- Holds a pair of angular-contact bearings down in their block, at the top of a vertical ball screw.
- Datum: the screw's axis and the top of the upper bearing's outer ring.
- Outer ring: 22 mm across. The block's top face lies 0.3 mm below the ring's.
- The block has M3 threads 16 mm to the left and right of the axis.
- A spacer 12 mm across turns with the screw, through the retainer. Above it a lock nut starts 5 mm up, and a pulley 23 mm across starts 14.5 mm up.
- On the left a moving slide passes, its edge 21.5 mm from the axis.
- Upward thrust on the outer rings: up to 400 N, when the slide runs onto its lower stop.
- One per machine, 50 a year.

The retainer must press on the outer ring and touch nothing that turns. Its bore is 18 mm: it covers the ring's outer 2 mm all round and stays 3 mm clear of the spacer. Since the ring stands 0.3 mm proud of the block, the plate clamps the bearings and leaves a gap to the block. The screws must not draw it down flat.

The passing slide limits the length to 42 mm, 0.5 mm clear. The 30 mm width leaves 6 mm of metal on each side of the bore, the weakest section. At 400 N it carries about 200 x (16 - 6.4) = 1900 N mm on 18 mm³, or 107 MPa. 5052-H32 yields at about 190 MPa, so 3 mm is enough for the thrust. The screws bend the plate in the same way, and above about 350 N each they make it yield. Tighten them to 0.15 N m, with thread locker: that gives about 250 N each, or 133 MPa, and holds the rings down with 500 N. The usual 1 N m for M3 would draw the plate flat.

A flat plate with three holes needs no machining after the laser.

CAD program (build123d, mm):

```python
"""Bearing retainer, placed as in the machine: the screw's axis is the z axis, and the top of the upper bearing's outer ring lies at z = 428."""

from dataclasses import dataclass, replace
from build123d import *

UP = (0, 0, 1)
CUT = Mode.SUBTRACT
CLEARANCE = {3: 3.4, 4: 4.5, 5: 5.5, 6: 6.6, 8: 9.0}
COUNTERBORE = {3: 6.0, 4: 7.5, 5: 9.5}


def facing(way, point=(0, 0, 0)):
    return Location(Plane(point, z_dir=way))


def grid(xs, ys, zs):
    return [(x, y, z) for x in xs for y in ys for z in zs]


def pair(half, middle=0):
    return middle - half, middle + half


@dataclass(frozen=True, eq=False)
class Screws:
    """Like screws of one joint. Each seat lies under a head with z outward; grip is what is clamped, sink the counterbore's depth."""
    kind: str
    m: int
    length: int
    grip: float
    seats: tuple
    sink: float

    def on(self, *places):
        return replace(self, seats=tuple(place * seat for place in places for seat in self.seats))


def screws(kind, m, length, grip, way, points, sink=0):
    """points lie on the outer face of the clamped piece."""
    return Screws(kind, m, length, grip, tuple(facing(way, p) * Pos(0, 0, -sink) for p in points), sink)


BEARING_TOP = 428
RETAINER_T = 3
RETAINER_GAP = 0.3
RETAINER_SCREWS = screws("Cap", 3, 8, RETAINER_T + RETAINER_GAP, UP, grid(pair(16), [0], [BEARING_TOP + RETAINER_T]))


def prism(outline, zs, r=0, on=Location(), mode=Mode.ADD):
    plane = Plane(on)
    with BuildSketch(plane.offset(min(zs))) as section:
        Polygon(*outline, align=None)
        if r:
            fillet(section.vertices(), r)
    extrude(section.sketch, abs(zs[1] - zs[0]), dir=plane.z_dir, mode=mode)


def block(xs, ys, zs, r=0, on=Location(), mode=Mode.ADD):
    prism([(xs[0], ys[0]), (xs[1], ys[0]), (xs[1], ys[1]), (xs[0], ys[1])], zs, r, on, mode)


def rod(d, zs, *places, mode=Mode.ADD):
    with Locations(*[place * Pos(0, 0, sum(zs) / 2) for place in places or [Location()]]):
        Cylinder(d / 2, abs(zs[1] - zs[0]), mode=mode)


def bore(d, zs, *places):
    rod(d, zs, *places, mode=CUT)


def lead_in(d, *mouths, size=0.5):
    with Locations(*[mouth * Pos(0, 0, -size / 2) for mouth in mouths]):
        Cone(d / 2, d / 2 + size, size, mode=CUT)


def clear(*joints):
    for s in joints:
        bore(CLEARANCE[s.m], (-s.grip, 0), *s.seats)
        if s.sink:
            bore(COUNTERBORE[s.m], (0, s.sink), *s.seats)
        if s.kind == "Countersunk":
            lead_in(CLEARANCE[s.m], *s.seats, size=(2.24 * s.m - CLEARANCE[s.m]) / 2)


height = (BEARING_TOP, BEARING_TOP + RETAINER_T)
with BuildPart() as p:
    block(pair(21), pair(15), height, 3)
    bore(18, height)
    clear(RETAINER_SCREWS)

result = p.part
```
